A display figure's head is split into a front and a back shell, with an 8 mm plastic frame between them. One piece a head, 12 a year, must hold the 3 mm back shell from that frame at the centre of the head. The frame's rear face and the shell's inner face are 126 mm apart there, and the shell is curved inside to a radius of about 137 mm. With both shells in place, their trimmed rims stand 0.3 mm apart. An M4 x 16 screw comes through the frame and an M4 x 12 from outside through the shell, which staff remove to reach the lamps.

Both neighbours are plastic, so this piece is screwed at each end and never welded. That lets me use 12 mm 6061 bar, which is light on a plastic frame and needs no coat against rust. It is sawn a little long, faced to length in the lathe, then drilled and tapped M4, 10 mm deep, at both ends. The screws enter it by 16 - 8 = 8 mm and 12 - 3 = 9 mm, so neither bottoms.

The length isn't quite the 126 mm gap. A flat end 12 mm across meets the hollow of the shell at its rim first, where the shell stands 6² / (2 x 137) = 0.13 mm nearer than at the centre. I make the post 125.85 mm long, so the shell reaches its place with 126 - 0.13 - 125.85 = 0.02 mm to spare. The rims don't touch: the post stops the shell first, and leaves a seam of about 0.3 - 0.02 = 0.28 mm.

CAD program (CadQuery, mm):

```python
"""Head post."""

import cadquery as cq

SHELL_T = 3
SHELL_DRAFT = 7
POST_D = 12
HEAD_R = 140
HEAD_FRAME_T = 8
HEAD_POST_L = HEAD_R - SHELL_DRAFT - SHELL_T - HEAD_FRAME_T / 2
PITCH = {3: 0.5, 4: 0.7, 5: 0.8, 6: 1, 8: 1.25}


def tap(body, face, m, depth):
    """A blind thread; its tapping drill goes three pitches deeper."""
    return (
        body.faces(face).workplane().hole(m, depth)
        .faces(face).workplane().hole(m - PITCH[m], depth + 3 * PITCH[m])
    )


post = cq.Workplane("XY").circle(POST_D / 2).extrude(HEAD_POST_L - 0.15)
post = tap(post, ">Z", 4, 10)
post = tap(post, "<Z", 4, 10)

result = post
```
